- Locks a ball into a side-entry socket by filling the space under it, and slides back to free it.
- Datum: socket floor, on the socket's axis.
- Ball: 12.6 mm high, 32.4 across; its underside is 12.9 above the floor when seated. The entry is 17.5 high, and a slack ball must stay at least 1.4 mm too high for it.
- Mouth and room: 35.5 mm wide.
- Rear slot: 9.5 high, with a 19 mm throat between noses of 1.9 mm radius, 23 behind the axis. A 45 degree funnel leads in from a 33 mm wide pocket.
- Moved by a screwdriver from the mouth, at 25 to 250 N. It must not fall out either way.
- No line tension; outdoors for 30 years.
- One per socket, 500,000 a year.

One strip of half-hard 304 gives the spring and resists rust; I estimate 380 MPa in bending, too much for soft 304. It is 1.5 mm thick and bent on a multi-slide, with no inside radius under 2 mm.

Height comes from the ball. Resting on a 7.9 mm strip, it reaches 20.5 mm, 3 mm above the entry, and the strip still slides under a seated ball with 5 mm to spare.

The strip is bent into a W about 54 mm long. Its middle eye takes the screwdriver, between legs 8 mm apart. The front loops span 29 mm and can't follow through the 19 mm throat. The rear ends hook behind the noses and stop it going forward. Just ahead of them, humps 25.5 mm across must squeeze in by 3.25 mm a side to pass the throat, and that sets the unlocking force.

The model, in build123d:

```python
"""W clip. z = 0 is the strip's lower edge, 0.8 mm above the socket floor with the clip midway up the rear slot."""

from build123d import *

SLOT_X = -23
STRIP_T, STRIP_W, BEND_R, EYE_R, LOOP_R = 1.5, 7.9, 2, 4, 3.75
CLIP_HALF = {  # from the middle to one end: each bend's inside radius, turn (left is positive) and the flat after it
    "eye": (EYE_R, -90, 24),  # a screwdriver, put in from the mouth between the loops, drives the clip back by it
    "loop": (LOOP_R, 225, 4.1),  # even squeezed together, the two are wider than the throat
    "waist": (BEND_R, -51, 31),  # rests in the throat when driven back
    "hump": (BEND_R, 51, 2.3),  # holds it in the locked place
    "neck": (BEND_R, -135, 2),  # the end hooks behind the throat
}


def clip_path():
    """Middle line of half the clip, its neck resting on the nose of the slot: arcs and flats in turn."""
    point, heading, path = Vector(), Vector(0, 1), []
    with BuildLine():
        for radius, turn, flat in CLIP_HALF.values():
            arc = JernArc(point, heading, radius + STRIP_T / 2, turn)
            heading = arc % 1
            point = arc @ 1 + heading * flat
            path += [arc.edge(), Line(arc @ 1, point).edge()]
    return [Pos(SLOT_X - path[-2].arc_center.X, 0) * edge for edge in path]


with BuildPart() as clip:
    with BuildSketch():
        trace(clip_path(), STRIP_T)
        mirror(about=Plane.XZ)
    extrude(amount=STRIP_W)

result = clip.part
```
